- Four push-buttons on a robot's connector plate release its brakes, and an arm can sink when one is pressed. The guard keeps a sleeve, knee or tool from pressing them; a fingertip must still reach each.
- The buttons have rubber boots 14 mm across that stand 4 mm out of the plate. They lie in a row, 20 mm apart.
- Two M4 threads in the plate lie on the same line, 47 mm to each side of the row's middle.
- On one side a hose coupling's hexagon starts 72 mm from the middle.
- Dust, splashing water, and hands in work gloves.
- 1,000 robots a year, one guard each.

A thick plate with a hole round each button is the simplest guard. At 8 mm it stands 4 mm above the boots, so a flat object that leans on it touches none of them.

The holes are 15 mm: 0.5 mm clear of the boots all round, and wide enough for a fingertip. At 20 mm pitch they leave 5 mm of metal between them. A thick glove may have to come off, which I accept for a control that lets an arm sink.

The plate is 110 × 32 mm with corners of 8 mm radius. It ends 8 mm beyond the screws and stays 17 mm away from the coupling's hexagon.

I laser-cut it from 6061 aluminium, and drill the two 4.5 mm screw holes in a jig. Tumbling takes the sharp edges off, and anodising protects it from the splashing.

The part in CadQuery (millimetres):

```python
"""Button guard, drawn where it sits on the connector plate: the middle of the button row is at x = 135, y = 112, and z = 0 is the plate's outer face."""

import cadquery as cq

CLEAR = {3: 3.4, 4: 4.5, 5: 5.5, 6: 6.6, 8: 9, 10: 11, 12: 13.5, 16: 17.5, 24: 28}
BRAKE_AT = (135, 100)
BUTTONS = [(x, 12) for x in (-30, -10, 10, 30)]
GUARD, GUARD_T, GUARD_HOLE, GUARD_SCREW_PITCH = (110, 32), 8, 15, 94  # the buttons lie 4 under its face

BUTTON_PLACES = [(BRAKE_AT[0] + x, BRAKE_AT[1] + y) for x, y in BUTTONS]
GUARD_AT = (BRAKE_AT[0], BUTTON_PLACES[0][1])
GUARD_SCREWS = [(GUARD_AT[0] + side * GUARD_SCREW_PITCH / 2, GUARD_AT[1]) for side in (1, -1)]

blank = (
    cq.Workplane("XY")
    .moveTo(*GUARD_AT)
    .rect(*GUARD)
    .extrude(GUARD_T)
    .edges("|Z")
    .fillet(8)
)

result = (
    blank.faces(">Z")
    .workplane(origin=(0, 0, GUARD_T))
    .pushPoints(BUTTON_PLACES)
    .hole(GUARD_HOLE)
    .faces(">Z")
    .workplane(origin=(0, 0, GUARD_T))
    .pushPoints(GUARD_SCREWS)
    .hole(CLEAR[4])
)
```
